Lower half of the housing for a satellite receiver, on top of a utility quadcopter. Heights are from the joint with the upper half.

- Mast below: tube, 10 outside and 8 bore, upright on the centre line; its top end is 13 below the joint. The receiver's 3 mm lead comes up through it.
- Receiver: a disc of 66 mm diameter, its underside 8 below the joint, to be held by adhesive.
- Upper half: 106 outside, 2 mm wall. It has three pilot holes for 2.9 x 9.5 tapping screws, on a 40 mm radius at 90, 210 and 330 degrees, which take 6.5 mm of screw from below.
- The receiver weighs 45 g; flight adds vibration and wind.
- Outdoors, sun and light rain. Nothing metallic may surround the antenna.
- 150 a year.

Radio transparency rules out metal, and 150 a year doesn't pay for a mould, so the base is printed in PA12. The skin is 2 mm thick and sweeps from a flat bottom, 15 mm below the joint, up to the 106 mm rim in an ellipse.

A conical neck drops to 27 mm below the joint. Its 10.2 mm socket takes 14 mm of the mast, about 440 mm² for the bond, and stops it on a shoulder. An 8 mm hole above the shoulder passes the lead. The neck widens upward to 20 mm and ends 8 mm below the joint, so its top is the receiver's seat.

Three 9 mm bosses stand on the screw circle, 2.5 mm clear of the receiver's edge. Each is counterbored from below to 3 mm under the joint. A 9.5 mm screw then reaches 6.5 mm into the upper half, and its head is hidden in the base.

The bosses run right through the skin and end flush with its outside, 12.5 mm below the joint at the screw circle. The skin's inside lies 10.5 mm below the joint there, and 11.8 mm on the receiver's side. Bosses only 9.5 mm long would miss it by 1 mm and by 2.3 mm. Each would hang on the skin by its outer edge only, and its counterbore would open into the housing, where rain can get in.

The model, in build123d:

```python
"""Puck base."""

import math
from build123d import *

ON = (Align.CENTER, Align.CENTER, Align.MIN)


def polar(radius, degrees):
    return radius * math.cos(math.radians(degrees)), radius * math.sin(math.radians(degrees))


MAST_D = 10
MAST_TO = 809
PUCK_D, PUCK_Z, PUCK_H, PUCK_NECK_Z, PUCK_NECK_D = 106, 822, 30, 795, 14
PUCK_SCREWS = [polar(40, a) for a in (90, 210, 330)]


def facing(origin, way):
    return Plane(origin=origin, z_dir=way)


def puck_half(inset, way):
    """Half the puck's section: a flat crown that runs out in an ellipse."""
    r, h, flat = PUCK_D / 2 - inset, PUCK_H / 2 - inset, 24
    with BuildSketch(Plane.XZ) as sketch:
        with Locations((flat, 0)):
            Ellipse(r - flat, h)
        Rectangle(2 * flat, 2 * h)
        with Locations((PUCK_D / 2, way * PUCK_H / 2)):
            Rectangle(PUCK_D, PUCK_H, mode=Mode.INTERSECT)
    return sketch.sketch


with BuildPart() as hollow:  # it leaves the screw bosses standing, down to the skin's outside
    revolve(puck_half(2, -1), Axis.Z)
    with Locations(*PUCK_SCREWS):
        Cylinder(4.5, PUCK_H, mode=Mode.SUBTRACT)

with BuildPart() as part:
    revolve(puck_half(0, -1), Axis.Z)
    add(hollow.part, mode=Mode.SUBTRACT)
    with Locations((0, 0, PUCK_NECK_Z - PUCK_Z)):
        Cone(PUCK_NECK_D / 2, 10, PUCK_Z - PUCK_NECK_Z - 8, align=ON)
        Cylinder(MAST_D / 2 + 0.1, MAST_TO - PUCK_NECK_Z, align=ON, mode=Mode.SUBTRACT)
    Hole(4)
    with Locations(*[facing((*p, -PUCK_H / 2), (0, 0, -1)) for p in PUCK_SCREWS]):
        CounterBoreHole(1.6, 3, PUCK_H / 2 - 3)

result = part.part
```
